- Takes hot R134a gas from a compressor to a condenser. The compressor shakes on soft rubber mounts, and the condenser is fixed.
- Datum: floor of the socket on top of the compressor, on its axis. Directions are right, rearward and up.
- Compressor socket: 8.1 mm bore, 10 mm deep, opening upward. The condenser and its pipes are lowered onto it as one unit.
- Condenser socket: floor 74 mm right, 44.8 mm rearward and 171 mm up. 8.1 mm bore, 8 mm deep, opening to the right.
- Obstacles: compressor body 102 mm across, up to 10 mm below the datum. Its terminal cover stands 7 mm in front of the axis. Upright vessel 50 mm across, axis 78 mm right.
- Case: rear panel 59 mm rearward, side 132 mm right.
- Shaking: 47.5 pulses a second.
- Pressure: 26 bar in use, 40 bar at proof.
- 4,000 a year.

A short pipe between a shaking compressor and a fixed coil could crack at its brazed ends. The sockets are only 192 mm apart, so I make the line about 579 mm long, three times the direct way. It rises 80 mm, crosses to the rear, drops 145 mm beside the compressor, runs 50 mm to the right and climbs 236 mm to the coil. These long legs bend a little and take up the movement.

The first leg points straight down, so it enters its socket as the coil is lowered. The drop passes 16 mm from the compressor's body, and the pipe stays 10 mm from the rear panel.

Copper tube of 8 x 0.6 mm fits both sockets and brazes well. All five bends are square with one radius of 16 mm, so one bending tool makes them. Their outer sides thin to about 0.6 x 16 / 20 = 0.48 mm. At proof they carry 4 x 7.4 / (2 x 0.48) = 31 MPa, which leaves plenty for the shaking.

The model, in build123d:

```python
"""Discharge line."""

import math
from build123d import *

BOTTOM = 35  # height of the case's underside
T_HEAVY = 1.2
FLOOR_Z = BOTTOM + T_HEAVY
TUBE = 8
TUBE_PITCH = 25
ROW_PITCH = TUBE_PITCH * math.sin(math.radians(60))
PACK, PACKS = 50, 7
COIL_X, COIL_LENGTH = -191, PACK * PACKS
EVAPORATOR_Y, EVAPORATOR_Z, EVAPORATOR_TUBES, EVAPORATOR_LEAN = -54, 133, 7, 6
CONDENSER_Y, CONDENSER_Z, CONDENSER_TUBES = 74, 460, 12
BELL_START = 5
COMPRESSOR_X = 90
COMPRESSOR_Y = 40
SHELL_H = 235
MOUNT_SEAT = 14
STUB = 20
SOCKET = 10
LINE_WALL, LINE_R = 0.6, 16
DISCHARGE_LOOP = (230, 375)
DISCHARGE_LOOP_X = 145
RISER_X = 195


def facing_side(way, x, y, z):
    return Plane((x, y, z), x_dir=(0, way, 0), z_dir=(way, 0, 0)).location


def tubes(count, from_top):
    """A coil's tubes in the order in which the refrigerant passes them, against the air."""
    front = [(-ROW_PITCH / 2, (k + 0.75) * TUBE_PITCH) for k in reversed(range(count))]
    back = [(ROW_PITCH / 2, (k + 0.25) * TUBE_PITCH) for k in range(count)]
    return front + back if from_top else back + front


EVAPORATOR_FOOT, CONDENSER = facing_side(1, COIL_X, EVAPORATOR_Y, EVAPORATOR_Z), facing_side(1, COIL_X, CONDENSER_Y, CONDENSER_Z)
EVAPORATOR = EVAPORATOR_FOOT * Rot(0, 0, EVAPORATOR_LEAN)
COIL_END = Pos(0, 0, COIL_LENGTH)
EVAPORATOR_RUN, CONDENSER_RUN = tubes(EVAPORATOR_TUBES, True), tubes(CONDENSER_TUBES, False)
EVAPORATOR_IN, EVAPORATOR_OUT, CONDENSER_IN, CONDENSER_OUT = ((coil * COIL_END * Pos(*run[k], BELL_START)).position
                                                              for coil, run in ((EVAPORATOR, EVAPORATOR_RUN), (CONDENSER, CONDENSER_RUN)) for k in (0, -1))
COMPRESSOR = Pos(COMPRESSOR_X, COMPRESSOR_Y, FLOOR_Z + MOUNT_SEAT)
DISCHARGE_PORT = COMPRESSOR * Pos(0, 0, SHELL_H + STUB - SOCKET)
DISCHARGE_WAY = [DISCHARGE_PORT.position, (COMPRESSOR_X, COMPRESSOR_Y, DISCHARGE_LOOP[1]), (DISCHARGE_LOOP_X, CONDENSER_IN.Y, DISCHARGE_LOOP[1]),
                 (DISCHARGE_LOOP_X, CONDENSER_IN.Y, DISCHARGE_LOOP[0]), (RISER_X, CONDENSER_IN.Y, DISCHARGE_LOOP[0]), (RISER_X, CONDENSER_IN.Y, CONDENSER_IN.Z), CONDENSER_IN]
origin = DISCHARGE_PORT
corners = DISCHARGE_WAY
d = TUBE
wall = LINE_WALL
radius = LINE_R

points = [(origin.inverse() * Pos(Vector(p))).position for p in corners]
ways = [(b - a).normalized() for a, b in zip(points, points[1:])]
with BuildPart() as tube:
    with BuildLine() as path:
        last = points[0]
        for corner, before, after in zip(points[1:], ways, ways[1:]):
            if (corner - before * radius - last).length > 0.01:
                Line(last, corner - before * radius)
            last = corner + after * radius
            TangentArc(corner - before * radius, last, tangent=before)
        Line(last, points[-1])
    with BuildSketch(Plane(points[0], z_dir=ways[0])):
        Circle(d / 2)
        Circle(d / 2 - wall, mode=Mode.SUBTRACT)
    sweep(path=path.wire())

result = tube.part
```
